- Joins a cargo drone's two front arms, two rails and front legs. 3,000 a year, outdoors.
- Datum: midway between the hinges, in the plane of both hinge axes; x across, y forward, z up.
- Hinges: 8 mm bolts at x ±246, tops leaning out 4.8°; the arm's boss is 60 high.
- Open arms point 32.5° forward of x. Each bears with a square collar 16 beyond its pivot.
- Latch pins: 8 mm, parallel to the hinge, 56 inboard and 54.4 forward of it; pull 1.6 kN.
- Rails: box 25 x 60 x 2 at x ±175, z 5.3, rising 19° rearward. Two M5 bolts cross each in 8 mm sleeves, at y -15.1, z 7.9 and y -39.7, z 12.1.
- Legs, below: M4 at x ±148 and ±213, y 14 and 50.
- Shells, above and below: M4 at x ±86, y 26.
- Avionics: M4 at x ±106, y 44, z 10.4 ±28.
- Power tray: M4 bolts at x ±67, z 10.4.
- Leads: 30 mm bushes at x ±142, z 10.4; clips in 5 mm holes at x ±199.7, z 22 and x ±196.7, z -13.9.
- Standby converter, on the web: M4 screws at x 87 and 109, z 4.4.
- Arm bending: 264 N m at each end.

One piece has to hold hinges, latches, rails and legs in line, and 3,000 a year pays for a die, so it is cast in A380. The shape is a channel open to the front: it draws in one direction and leaves room for the power tray.

The arms' bending runs from end to end. In the middle the flanges are 44 deep and 70 apart, and thin from 3.6 at the web to 2.7 at the edge: 264 N m / 0.070 m / 138 mm² = 27 MPa. At the forks they grow to 7 thick and 66 deep, and their outer edges are cut square to the open arm as its stop.

The hinge lugs are cast with 0.5 stock and milled to a 60.1 gap, which leaves the arm's boss 0.1 of play. Hollow spigots, 55 long with walls of about 3, enter the rails with 0.4 at both sides and below for epoxy, so the rails' bores need no machining. Their tops draw straight back while the rails rise, so the gap above opens to 18 at the tip. Two cross bolts hold each joint as well.

The model, in CadQuery:

```python
"""Front crossbeam."""

import math
import cadquery as cq

BEAM_Y, BEAM_Z, BEAM_LEAN, BEAM_TURN, KINK, ARM_ANGLE = -275, 609, 7.5, 180, 4.8, 32.5   # place, lean, turn, droop of the ends; the arm's angle
PIVOT_X, PIVOT_OFF, PIVOT_D = 246, 34, 8
COLLAR_X = 16
FORK_GAP, FORK_OUT, FORK_PAD, LUG_R, STOP_X = 60.1, 76.4, 26, 15.5, 17
LINK_X = -18
LINK_Y = -42
BEAM_KINK, BEAM_DRAFT, BEAM_WEB = 122, 0.6, 3.5
FLANGE_IN, FLANGE_OUT, FLANGE_DEEP = 30.6, 37.6, 66   # at the forks
MIDDLE_IN, MIDDLE_OUT, MIDDLE_DEEP = 33.2, 36.8, 44
SHELL_SCREW, PLATE_SCREW, TRAY_BOLT, WEB_HOLE = (86, 26), (106, 28), 67, (142, 30)
HARNESS_X = 198
HARNESS_Z = 18
HARNESS_PEG = 5
RAIL_X, RAIL_Y, RAIL_Z, RAIL_SLOPE, RAIL_W, RAIL_H, RAIL_WALL = 175, -10, 668, 11.5, 25, 60, 2
SPIGOT_L, SPIGOT_PLAY, SPIGOT_WALL, SPIGOT_BOLTS = 55, 0.4, 3.5, (16, 42)   # a side, filled with epoxy: the rail's bore is as extruded
SPIGOT_W = RAIL_W - 2 * (RAIL_WALL + SPIGOT_PLAY)
SLEEVE_D = 8                                    # keeps a bolt from crushing the rail
SKID_X = 244
SKID_Z = 17
SPLAY = 7
LEG_CORNER, LEG_RAKE = -413, 10.5
SOCKET_SCREWS = (-27, 38)                       # across, from the leg
SOCKET_ROWS = (14, 50)
STANDBY_AT = (98, -6)
STANDBY_SCREW = 11
X, Y, Z = cq.Vector(1, 0, 0), cq.Vector(0, 1, 0), cq.Vector(0, 0, 1)
SIDES = (1, -1)
HAND = -1                                       # the side of the aircraft that the crossbeam's +x end lies on
M4, M4_DRILL, M4_PITCH = 4, 3.3, 0.7


def sin(a):
    return math.sin(math.radians(a))


def cos(a):
    return math.cos(math.radians(a))


def tan(a):
    return math.tan(math.radians(a))


def shift(x, y, z):
    return cq.Location(cq.Vector(x, y, z))


def turn(axis, angle):
    return cq.Location(cq.Vector(0, 0, 0), axis, angle)


def spot(place, x=0, y=0, z=0):
    """A point of a frame, seen from outside it."""
    return cq.Vector(*(place * shift(x, y, z)).toTuple()[0])


def way(place, v):
    """A direction of a frame, seen from outside it."""
    return spot(place, v.x, v.y, v.z) - spot(place)


def pierce(place, at, along):
    """Where a line meets a frame's xy plane."""
    n = way(place, Z)
    return at + along * ((spot(place) - at).dot(n) / along.dot(n))


def section(y, x0, x1, z0, z1, r=0):
    """A rectangle in x and z at that y, its corners rounded."""
    wire = cq.Workplane("XZ", origin=((x0 + x1) / 2, y, (z0 + z1) / 2)).rect(x1 - x0, z1 - z0).val()
    return wire.fillet2D(r, wire.Vertices()) if r else wire


def along_y(x0, x1, z0, z1, y0, y1, draft, r=0):
    """A block drawn out along y, which narrows by its draft toward y1."""
    i = abs(y1 - y0) * tan(draft)
    return cq.Solid.makeLoft([section(y0, x0, x1, z0, z1, r),
                              section(y1, x0 + i, x1 - i, z0 + i, z1 - i, r - i if r else 0)], True)


def flanges(plan, inner, outer):
    """Two flanges on that outline, drafted both ways from the web."""
    wedge = [(y, inner + abs(y) * tan(BEAM_DRAFT)) for y in (-30, 0, 80)]
    wedge += [(y, outer - abs(y) * tan(BEAM_DRAFT)) for y in (80, 0, -30)]
    upper, lower = [
        cq.Workplane("YZ", origin=(-200, 0, 0)).polyline([(y, s * z) for y, z in wedge]).close().extrude(400)
        for s in SIDES
    ]
    return plan.intersect(upper).union(plan.intersect(lower))


def bored(at, along, profile):
    """A cutter turned about its axis, through (radius, depth) corners."""
    cutter = cq.Workplane("XZ").polyline(profile).close().revolve(360, (0, 0, 0), (0, 1, 0))
    return cutter.val().moved(cq.Location(cq.Plane(at, None, along)))


def hole(at, along, d, depth):
    r = d / 2
    return bored(at, along, [(0, -1), (r, -1), (r, depth), (0, depth + r / tan(59))])


def tapped(at, along, thread, depth):
    r = M4_DRILL / 2
    return bored(at, along, [(0, -1), (M4 / 2, -1), (M4 / 2, thread), (r, thread), (r, depth), (0, depth + r / tan(59))])


# The frames: the crossbeam in the aircraft, its +x end on the pivot, the open arm's root in that end
inside = (shift(0, BEAM_Y, BEAM_Z) * turn(X, -BEAM_LEAN) * turn(Z, BEAM_TURN)).inverse
end = shift(PIVOT_X, 0, 0) * turn(Y, KINK)
root = turn(Z, ARM_ANGLE) * turn(X, 180) * shift(0, -PIVOT_OFF, 0)
mid_z = (PIVOT_X - BEAM_KINK) * tan(KINK)       # the height of the crossbeam's straight middle

# Where the rail's axis meets the web, and the rail's direction toward the middle
rail = inside * shift(HAND * RAIL_X, RAIL_Y, RAIL_Z) * turn(X, RAIL_SLOPE)
run = way(rail, Y) * -HAND
at = pierce(turn(X, 90), spot(rail), run)

# The fork, in its own frame
kink = BEAM_KINK - PIVOT_X
stop = [spot(root, STOP_X, y, 0) for y in (PIVOT_OFF - 8, -40)]
corner = stop[0] + (stop[1] - stop[0]) * ((FLANGE_DEEP - stop[0].y) / (stop[1].y - stop[0].y))
plan = [(kink - 8, 0), (-46, 0), (-3, 0.5 - LUG_R), (LUG_R - 1, 0), (stop[0].x, stop[0].y),
        (corner.x, FLANGE_DEEP), (kink + 6, FLANGE_DEEP), (kink - 6, MIDDLE_DEEP - 2)]
lug = cq.Workplane("XY", origin=(0, 0, -40)).circle(LUG_R).extrude(80)
plate = cq.Workplane("XY", origin=(0, 0, -40)).polyline(plan).close().extrude(80).union(lug)

length, narrowing = PIVOT_OFF + 65, 2 * 45 * tan(1)
collar = (
    cq.Workplane("XY", origin=(COLLAR_X + 5, PIVOT_OFF + 5 - length / 2, -45))
    .rect(10 - narrowing, length - narrowing)
    .workplane(offset=45).rect(10, length)
    .workplane(offset=45).rect(10 - narrowing, length - narrowing)
    .loft(ruled=True)
)
pad = cq.Workplane("XY", origin=(0, 0, FORK_GAP / 2)).circle(FORK_PAD / 2).extrude((FORK_OUT - FORK_GAP) / 2)
fork = (
    flanges(plate, FLANGE_IN, FLANGE_OUT)
    .cut(collar.val().moved(root))              # the edges lie flat on the root's collar
    .union(pad)
    .union(pad.mirror("XY"))
    .union(along_y(kink - 3, -21, -FLANGE_IN - 2, FLANGE_IN + 2, 0, BEAM_WEB + 1.5, 3))
)

# Half of the channel, which opens toward +y
middle = cq.Workplane("XY").box(BEAM_KINK, MIDDLE_DEEP, 80, centered=(False, False, True))
web = cq.Workplane("XY").box(BEAM_KINK, BEAM_WEB, 2 * (MIDDLE_IN + 1), centered=(False, False, True))
half = (
    cq.Workplane(obj=fork.val().moved(end))
    .union(flanges(middle, MIDDLE_IN, MIDDLE_OUT).translate((0, 0, mid_z)))
    .union(web.translate((0, 0, mid_z)))
)
for s in SIDES:
    z0, z1 = sorted((mid_z + s * 29.3, mid_z + s * 35))
    half = half.union(along_y(SHELL_SCREW[0] - 6, SHELL_SCREW[0] + 6, z0, z1, 1, SHELL_SCREW[1] + 7, 1))
    z0, z1 = sorted((mid_z + s * (PLATE_SCREW[1] - 5), mid_z + s * 35.5))
    half = half.union(along_y(PLATE_SCREW[0] - 5, PLATE_SCREW[0] + 5, z0, z1, 1, MIDDLE_DEEP, 1, 1.5))

# The spigot, seen along x: one edge lies against the rail's wall, the other draws along the pull
reach, rise = (RAIL_H / 2 - RAIL_WALL - SPIGOT_PLAY) / abs(run.y), math.copysign(1, run.z)
tip = run.y * SPIGOT_L
low, high = at.z - reach, at.z + reach
tip_low, tip_high = sorted((at.z - rise * reach + run.z * SPIGOT_L, at.z + rise * (reach + tip * tan(1))))


def spigot_section(y, z0, z1, half_width):
    return section(y, RAIL_X - half_width, RAIL_X + half_width, z0, z1)


for x in (RAIL_X - SPIGOT_W / 2, RAIL_X + SPIGOT_W / 2):
    half = half.union(along_y(x - 2, x + 2, low - 3, high + 3, 1, 9, 2))
nose = [a + (b - a) * (1 + 3 / tip) for a, b in ((low, tip_low), (high, tip_high))]   # the last 3 lead into the rail
half = half.union(cq.Solid.makeLoft([
    spigot_section(0, low, high, SPIGOT_W / 2 + 0.9),
    spigot_section(tip + 3, *nose, SPIGOT_W / 2 + 0.3),
    spigot_section(tip, tip_low + 1, tip_high - 1, SPIGOT_W / 2 - 1),
], True))
bore = SPIGOT_W / 2 - SPIGOT_WALL
half = half.cut(cq.Solid.makeLoft([
    spigot_section(BEAM_WEB + 2, low + SPIGOT_WALL - 0.2, high - SPIGOT_WALL + 0.2, bore + 0.7),
    spigot_section(0, low + SPIGOT_WALL, high - SPIGOT_WALL, bore + 0.6),
    spigot_section(tip, tip_low + SPIGOT_WALL, tip_high - SPIGOT_WALL, bore),
], True))
half = half.cut(cq.Solid.makeCone(
    WEB_HOLE[1] / 2, WEB_HOLE[1] / 2 - (BEAM_WEB + 3) * tan(3), BEAM_WEB + 3,
    cq.Vector(WEB_HOLE[0], BEAM_WEB + 2, mid_z), cq.Vector(0, -1, 0),
))

# The spigot's sides are machined to width
for s in SIDES:
    side = cq.Workplane("XY", origin=(RAIL_X + s * (SPIGOT_W / 2 + 1), -(SPIGOT_L + 1) / 2, 0))
    half = half.cut(side.box(2, SPIGOT_L + 1, 90))

# The leg socket's screws, on the outer face of the lower flange
socket_seat = end * shift(0, 0, -FLANGE_OUT) * turn(X, BEAM_DRAFT)
# The hoop's plane: x along the aircraft, y up the legs
hoop = cq.Location(cq.Plane((HAND * SKID_X, 0, SKID_Z), (0, 1, 0), (cos(SPLAY), 0, HAND * sin(SPLAY))))
leg_up = way(inside * hoop, cq.Vector(sin(LEG_RAKE), cos(LEG_RAKE), 0))
leg_foot = pierce(socket_seat, spot(inside * hoop, LEG_CORNER, 0, 0), leg_up)
leg = socket_seat.inverse * shift(leg_foot.x, leg_foot.y, leg_foot.z)
leg_x = round(spot(leg).x)

# Drilled, reamed and tapped holes
down = way(end, Z) * -1
pin = spot(end * root, LINK_X, LINK_Y, 0)
holes = [
    hole(spot(end, 0, 0, FORK_OUT / 2), down, PIVOT_D + 0.03, FORK_OUT + 2),
    hole(pin - down * FLANGE_OUT, down, PIVOT_D - 0.04, 2 * FLANGE_OUT + 2),
    hole(cq.Vector(TRAY_BOLT, 0, mid_z), Y, 4.5, BEAM_WEB + 1),
]
for d in SPIGOT_BOLTS:
    # Their middles lie on the middle line of the tapering spigot
    p = at + run * d - Z * (run.z * d / 2)
    holes.append(hole(p + X * (RAIL_W / 2), X * -1, SLEEVE_D + 0.1, RAIL_W))
for x in SOCKET_SCREWS:
    for y in SOCKET_ROWS:
        holes.append(tapped(spot(socket_seat, leg_x + x, y, 0), way(socket_seat, Z), 9, 10))
for s in SIDES:
    # The outer face of the middle's upper or lower flange
    seat = shift(0, 0, mid_z + s * MIDDLE_OUT) * turn(X, -s * BEAM_DRAFT)
    holes += [
        tapped(pierce(seat, cq.Vector(*SHELL_SCREW, 0), Z), Z * -s, 9, 10),
        tapped(cq.Vector(PLATE_SCREW[0], MIDDLE_DEEP, mid_z + s * PLATE_SCREW[1]), Y * -1, 10, 10 + 3 * M4_PITCH),
        hole(spot(end, HARNESS_X - PIVOT_X, 0, s * HARNESS_Z), Y, HARNESS_PEG, BEAM_WEB + 2.5),
    ]
for cutter in holes:
    half = half.cut(cutter)

result = half.mirror("YZ", union=True)
for s in SIDES:
    standby = cq.Vector(STANDBY_AT[0] + s * STANDBY_SCREW, 0, mid_z + STANDBY_AT[1])
    result = result.cut(hole(standby, Y, 4.5, BEAM_WEB + 1))
```
